Battery and electronics in our robot hull need screw points above the floor, without holes through it. Two parallel rails carry them; design one.

Datum: top of the 2 mm steel floor, at the hull's mid-length.
- M4 closed-end rivet nuts go at 180 and 40 mm ahead (battery tray) and at 3 and 113 mm behind (electronics plate), all in one line. Each takes a 6 mm hole in 1 to 2.5 mm sheet and hangs 12.2 mm below its seat.
- The gear motors begin 138 mm behind the datum.
- Keep the seats no more than 25 mm above the floor, so that the weight stays low.

The battery weighs 2.2 kg and the robot drives off kerbs. The hull is welded and powder-coated with the rails in it. 400 a year.

The rivet nuts hang 12.2 mm down, so their seat must be higher than that. A channel with its legs on the floor gives the height and stiffens the floor as well.

It is folded from laser-cut 1.5 mm DC01, which bends well and lies within the nuts' grip. The height is 16 mm, which leaves 3.8 mm between nut and floor. The back is 30 mm wide, so a nut's body has room between the legs and the two weld lines stand well apart against sideways knocks. The legs are stitch welded.

The length is 320 mm. The outer holes are 293 mm apart, and the rail runs 16 mm past the front one and 11 mm past the rear one. It ends 14 mm short of the motors. All four 6 mm holes are cut in the flat blank, on the centreline and clear of the bends.

The part in CadQuery (millimetres):

```python
"""Floor rail. Built on its back; it is welded to the floor with its legs down.

The origin is the middle of the back's outer face, which in the hull lies 36 mm ahead of the datum and 16 mm above it.
-y is forward. RAIL_Y, BATTERY_Y and PLATE_Y are counted from the datum.
"""

import cadquery as cq

BEND_R = 2
RAIL_Y = -36
RAIL_L = 320
RAIL_W = 30
RAIL_H = 16
RAIL_T = 1.5
RIVET_NUT_HOLE = 6
BATTERY_Y = -110
TRAY_SCREW_STEP = 140
PLATE_Y = 58
PLATE_SCREW_STEP = 110
RAIL_HOLES = [BATTERY_Y - TRAY_SCREW_STEP / 2, BATTERY_Y + TRAY_SCREW_STEP / 2, PLATE_Y - PLATE_SCREW_STEP / 2, PLATE_Y + PLATE_SCREW_STEP / 2]


def channel(width, height, t, length):
    """A folded U on its back, open toward +z."""
    inside = (
        cq.Workplane("XY", origin=(0, 0, t))
        .box(width - 2 * t, length, height, centered=(True, True, False))
        .faces("<Z").edges("|Y").fillet(BEND_R)
    )
    return (
        cq.Workplane("XY")
        .box(width, length, height, centered=(True, True, False))
        .faces("<Z").edges("|Y").fillet(BEND_R + t)
        .cut(inside)
    )


holes = (
    cq.Workplane("XY")
    .pushPoints([(0, y - RAIL_Y) for y in RAIL_HOLES])
    .circle(RIVET_NUT_HOLE / 2)
    .extrude(RAIL_H)
)

result = channel(RAIL_W, RAIL_H, RAIL_T, RAIL_L).cut(holes)
```
